- This piece is half of a lockable pivot under a forearm frame. The pivot is set with a key when the machine is changed from one arm to the other, and must then not slip.
- Datum: the pivot's axis, which lies along the forearm.
- The other half is a steel eye with a ring of 16 radial teeth, 90° between flanks, 15.9 mm outside and 8.4 mm inside. An M8 screw comes through it.
- Above: a steel plate 17.5 mm wide and 6.35 mm thick, its underside 11.65 mm over the axis. It has an opening 12.95 mm long and 8.25 mm wide. A tube lies flat on the plate's top. The joint to the plate is permanent, and must place the teeth's angle.
- Torque about the axis: 13 N m, reversing.
- 200 a year; wiped down, visible.

13 N m at the teeth's mean radius of 6 mm is 2.2 kN. Plain faces at a friction of 0.15 would need over 14 kN from the screw; with 45° flanks it only has to resist about 2.2 kN. So the lug has the matching 16 teeth, which give steps of 22.5°.

The tooth ring stands 1.6 mm proud of the face round it, so only the teeth touch. The lug is 12.7 mm thick over the teeth, and the M8 thread goes right through.

A tenon 8 mm wide enters the plate's opening with 0.25 mm of play across. That play alone would let it tilt by about 3°, so the shoulders beside it, held flat on the plate's underside, set the teeth's angle for welding. The relief round the teeth leaves the tenon 11.1 mm long in the 12.95 mm opening, so the lug is pushed to the end away from the teeth. The tenon stops 1.5 mm below the plate's top, so the weld can stay under the tube's seat. The width matches the plate's 17.5 mm.

It is sawn from S355 flat bar, which welds well. Tenon, thread and teeth are milled, and the piece is chromed after welding.

The model, in FreeCAD:

```python
"""Foot lug. The pivot's axis is z, with the back at z = 0 and the teeth facing +z; the plate lies toward +y."""

import math
import FreeCAD as App
import Part
from FreeCAD import Vector

TOOTH_CREST = 0.4
TOOTH_RELIEF = 1.2
BAR_D = 15.875
PIVOT_TEETH = 16
PIVOT_RELIEF_R = 13.5
FOOT_W = 17.462
FOOT_Z = 11.65
FOOT_T = 6.35
LUG_T = 12.7
LUG_TENON = 8
UP, DOWN = Vector(0, 0, 1), Vector(0, 0, -1)


def drill(body, d, at, way, depth, sink=0):
    """A hole of diameter d that starts at a point and goes one way."""
    body = body.cut(Part.makeCylinder(d / 2, depth, at, way))
    if sink:
        body = body.cut(Part.makeCone(sink / 2, 0, sink / 2, at, way))
    return body


def outline(*corners):
    """A face through corners (x, y)."""
    points = [Vector(x, y, 0) for x, y in corners]
    return Part.Face(Part.makePolygon(points + points[:1]))


def tooth_depth(r, count):
    """How far the root of a 90 degree face tooth lies under the pitch plane."""
    return r * math.tan(math.pi / count / 2) + 0.01


def face_teeth(body, count, inner_r, outer_r, crests):
    """Cuts face teeth; crests is the height of their tips, with a gap on the x axis."""
    def section(r):
        depth = tooth_depth(r, count) + TOOTH_CREST
        a = Vector(r, 0, crests - depth)
        b = Vector(r, depth + 0.05, crests + 0.05)
        c = Vector(r, -depth - 0.05, crests + 0.05)
        return Part.makePolygon([a, b, c, a])

    vee = Part.makeLoft([section(inner_r - 0.5), section(outer_r + 0.5)], True, True)
    for i in range(count):
        body = body.cut(vee.rotated(Vector(0, 0, 0), UP, i * 360 / count))
    return body


LUG_THREAD_D, LUG_THREAD_SINK = 8, 9
PIVOT_RELIEF, PIVOT_INNER_R = TOOTH_CREST + TOOTH_RELIEF, 4


def pivot_relief(crests):
    """What is milled away round the ring of teeth: the lug's whole face outside it, the tenon's too."""
    floor = crests - PIVOT_RELIEF
    block = Part.makeBox(20 + PIVOT_RELIEF_R, 40, PIVOT_RELIEF, Vector(-20, -20, floor))
    return block.cut(Part.makeCylinder(BAR_D / 2, PIVOT_RELIEF, Vector(0, 0, floor)))


def pivot_teeth(body, crests):
    body = body.cut(pivot_relief(crests))
    return face_teeth(body, PIVOT_TEETH, PIVOT_INNER_R, BAR_D / 2, crests)


LUG_TOP = FOOT_Z + FOOT_T - 1.5


def lug_outline():
    w, tenon = FOOT_W / 2, LUG_TENON / 2
    return outline((-w, FOOT_Z), (-w, -w), (w, -w), (w, FOOT_Z), (tenon, FOOT_Z), (tenon, LUG_TOP), (-tenon, LUG_TOP), (-tenon, FOOT_Z))


lug = lug_outline().extrude(UP * LUG_T)
lug = pivot_teeth(lug, LUG_T)
lug = drill(lug, LUG_THREAD_D, Vector(0, 0, LUG_T), DOWN, LUG_T, LUG_THREAD_SINK)

result = lug
Part.show(result)
```
